The outlet of a small centrifugal pump that works under water and discharges straight into the sea.

- The pump's head is acetal, with a flat milled on its side. An M10 × 1.5 threaded hole runs from the flat into the impeller's chamber.
- The impeller turns at 3,000 rpm. At the hole's nearest edge its chamber begins 13.8 mm below the flat, and nothing may reach into it.
- The hole's axis is 11 mm from the head's nearer end face.
- The pump gives about 35 ml/s at 1 m of head. The outlet may use up to a fifth of that head.
- No hose is fitted. Fitted once, by hand.
- 40 a year, one per pump.

With no hose to hold, the outlet is a plain threaded nozzle. Acetal matches the head it screws into, so the two swell and shrink together, and it turns cleanly from rod in one piece.

The M10 stem is 13 mm long. That uses nearly all of the wall for thread and still stops 0.8 mm short of the chamber. A relief under the shoulder lets it screw fully home.

The bore is 5.5 mm. At 35 ml/s the water leaves at 1.5 m/s, which costs 0.11 m of the 1 m head. The bore's sharp inner end and friction along its 25 mm cost another 0.07 m. That makes 0.18 m, within the fifth allowed. A 5 mm bore would cost 0.27 m, which is 0.07 m too much. The stem keeps about 1.2 mm of wall at the root of its thread, enough for a nozzle that is screwed in by hand and holds no hose.

Outside, a round head 16 mm across and 12 mm long gives the fingers a grip. Its 8 mm radius stays clear of the end face 11 mm away. The outer edge has a 2 mm chamfer.

The model, in CadQuery:

```python
"""Spout. Its stem takes the whole wall up to the impeller's chamber; it carries no hose."""

import cadquery as cq

SPOUT_D = 16
SPOUT_L = 12
SPOUT_BORE = 5.5  # 5 would take more than a fifth of the pump's head
SPOUT_STEM = 13
COARSE = {2: 0.4, 3: 0.5, 4: 0.7, 5: 0.8, 6: 1.0, 8: 1.25, 10: 1.5}


def stud(m, length, pitch=None):
    """A threaded end below z = 0, from its tip to the shoulder, with its relief."""
    pitch = pitch or COARSE[m]
    root, relief = round(m - 1.4 * pitch, 1), 1.5 if pitch < 1 else 2.5
    neck = cq.Workplane("XY").circle(root / 2).extrude(-relief)
    return (
        cq.Workplane("XY", origin=(0, 0, -length))
        .circle(m / 2)
        .extrude(length - relief)
        .faces("<Z")
        .edges()
        .chamfer(pitch / 2)
        .union(neck)
    )


result = (
    cq.Workplane("XY")
    .circle(SPOUT_D / 2)
    .extrude(SPOUT_L)
    .faces("<Z")
    .edges()
    .chamfer(0.5)
    .faces(">Z")
    .edges()
    .chamfer(2)
    .union(stud(10, SPOUT_STEM))
    .faces(">Z")
    .workplane(origin=(0, 0, 0))
    .hole(SPOUT_BORE)
)
```
